This is the outer body of a round holding electromagnet on a robot arm. It carries flux from the pole's root round to the work. Heights are from its back, angles from the cable.

- Tool plate: Ø25 h7 spigot, 2.5 high; Ø6 dowel, 7 high, at radius 25, 0°; M10 screw on the axis, into the pole, whose shoulder so clamps the pot's back to the plate.
- Pole: Ø39, shoulder at height 12; its Ø25.045 js7 spigot reaches down to 3.
- Coil former: Ø67.8 flanges; Ø3.8 peg, 2.5 long, at radius 27, 180°.
- Cable gland: M10 × 1, thread 5 long, hexagon 14, O-ring 10 × 1, at height 22.

The working face lies at 75, level with the pole's 1,120 mm² face. Flux is 1.66 mWb at the rated 2,100 N; pull can reach 2,850 N, with 712 N sideways. Liquid resin fills the inside. The air is damp and dusty. Stay within Ø90. We need 1,000 a year.

The pot must carry flux and hold liquid, so I make it a cup, turned and bored from annealed S235 bar and nickel plated against the damp.

A Ø69 bore clears the coil's flanges by 0.6 mm all round. With Ø80 outside, the rim face keeps 974 mm² between its chamfers and works at 1.70 T, close to what mild steel carries well. The 12 mm back gives π × 39 × 12 = 1,470 mm² round the pole's root, more than the pole's own 1,195.

One Ø25 H7 bore through the back grips the pole's spigot above and locates the tool plate in its last 3 mm. The dowel and peg holes are blind, so resin can't leak.

At the port, a spot face gives the gland's hexagon a flat seat. A pocket 0.8 deep squeezes the 1 mm O-ring by a fifth. That leaves 4 mm of wall, four turns of thread. The rim is ground together with the pole, once that is pressed in. The two are plated only after this, so the face keeps its nickel.

CAD program (FreeCAD, mm):

```python
"""Pot."""

import math
import FreeCAD as App
import Part
from FreeCAD import Vector

POT_D = 80
POT_H = 75
POT_CHAMFER = 1
RIM_BORE = 69
BACK = 12  # back plate, with more section at the pole's root than the pole has
CORNER_R = 0.4  # where the pot's floor meets its wall
GROOVE_LEAD_IN = 0.3
DRILL_POINT = 140
MOUTH = 0.5  # countersink at both ends of the bore through the back, and round the dowel hole
PILOT_D = 25
DOWEL_D, DOWEL_R = 6, 25  # H7, under the port, for the tool plate's ISO 8734 dowel: it clocks the cable and keeps torque off the screw
DOWEL_REAMED, DOWEL_DRILLED, REAM_STOCK = 7.7, 8, 0.2  # blind, so that the pot holds the resin
PEG_HOLE_D, PEG_HOLE_DEPTH, PEG_R = 4, 3, 27  # in the floor, opposite the port: clocks the bobbin
PORT_Z = 22
PORT_THREAD = 10
SEAT_D, SEAT_DEPTH = 17, 0.7  # spot face on which the gland's hexagon stops all round, at 2.5 N m
POCKET_D, POCKET_DEPTH = 12.4, 0.8  # under the seat, 0.8 inside the hexagon's flats: squeezes the O-ring by a fifth and is filled to 82%
CORE_R = 32.8  # from the magnet's axis to where the cores rise between coil and rim
UP = Vector(0, 0, 1)
PORT = Vector(0, SEAT_DEPTH - POT_D / 2, PORT_Z)  # the gland's seat
PORT_OUT, PORT_IN = Vector(0, -1, 0), Vector(0, 1, 0)
PORT_DEPTH = POT_D / 2 - SEAT_DEPTH - CORE_R  # from the seat to well inside the pot


def point_length(d):
    """The height of the cone that a drill leaves."""
    return d / 2 / math.tan(math.radians(DRILL_POINT / 2))


def turned(points, centre):
    """The solid that a closed profile makes round the vertical axis through centre."""
    profile = Part.Face(Part.makePolygon(points + points[:1]))
    return profile.revolve(centre, UP, 360)


def blind_hole(d, depth, drill, drilled):
    """A countersunk hole, from z = 0 downward: drilled, then tapped or reamed to d for that depth."""
    points = [
        Vector(0, 0, 0),
        Vector(0, 0, -drilled - point_length(drill)),
        Vector(drill / 2, 0, -drilled),
        Vector(drill / 2, 0, -depth),
        Vector(d / 2, 0, -depth),
        Vector(d / 2, 0, -MOUTH),
        Vector(d / 2 + MOUTH, 0, 0),
    ]
    return turned(points, Vector(0, 0, 0))


def circles(shape, radius):
    """The shape's circular edges of that radius."""
    return [e for e in shape.Edges if isinstance(e.Curve, Part.Circle) and abs(e.Curve.Radius - radius) < 1e-4]


def coil_room(top):
    """The pot's inside, up to the height top."""
    room = Part.makeCylinder(RIM_BORE / 2, top - BACK, Vector(0, 0, BACK))
    corner = [e for e in circles(room, RIM_BORE / 2) if abs(e.CenterOfMass.z - BACK) < 1e-4]
    return room.makeFillet(CORNER_R, corner)


room = coil_room(POT_H)
dowel_hole = blind_hole(DOWEL_D, DOWEL_REAMED, DOWEL_D - REAM_STOCK, DOWEL_DRILLED)

pot = Part.makeCylinder(POT_D / 2, POT_H)
pot = pot.makeChamfer(POT_CHAMFER, circles(pot, POT_D / 2))
pot = pot.cut(room)
rim = [e for e in circles(pot, RIM_BORE / 2) if abs(e.CenterOfMass.z - POT_H) < 1e-4]
pot = pot.makeChamfer(GROOVE_LEAD_IN, rim)
pot = pot.cut(Part.makeCylinder(PILOT_D / 2, POT_H))
pot = pot.makeChamfer(MOUTH, circles(pot, PILOT_D / 2))

dowel_hole = dowel_hole.rotated(Vector(0, 0, 0), Vector(1, 0, 0), 180)
pot = pot.cut(dowel_hole.translated(Vector(0, -DOWEL_R, 0)))

# hole for the bobbin's peg
floor = BACK - PEG_HOLE_DEPTH
peg_hole = turned([
    Vector(0, PEG_R, BACK),
    Vector(0, PEG_R, floor - point_length(PEG_HOLE_D)),
    Vector(0, PEG_R + PEG_HOLE_D / 2, floor),
    Vector(0, PEG_R + PEG_HOLE_D / 2, BACK),
], Vector(0, PEG_R, 0))
pot = pot.cut(peg_hole)

pot = pot.cut(Part.makeCylinder(SEAT_D / 2, 2 * SEAT_DEPTH, PORT, PORT_OUT))
pot = pot.cut(Part.makeCylinder(POCKET_D / 2, POCKET_DEPTH, PORT, PORT_IN))
pot = pot.cut(Part.makeCylinder(PORT_THREAD / 2, PORT_DEPTH, PORT, PORT_IN))

result = pot
Part.show(result)
```
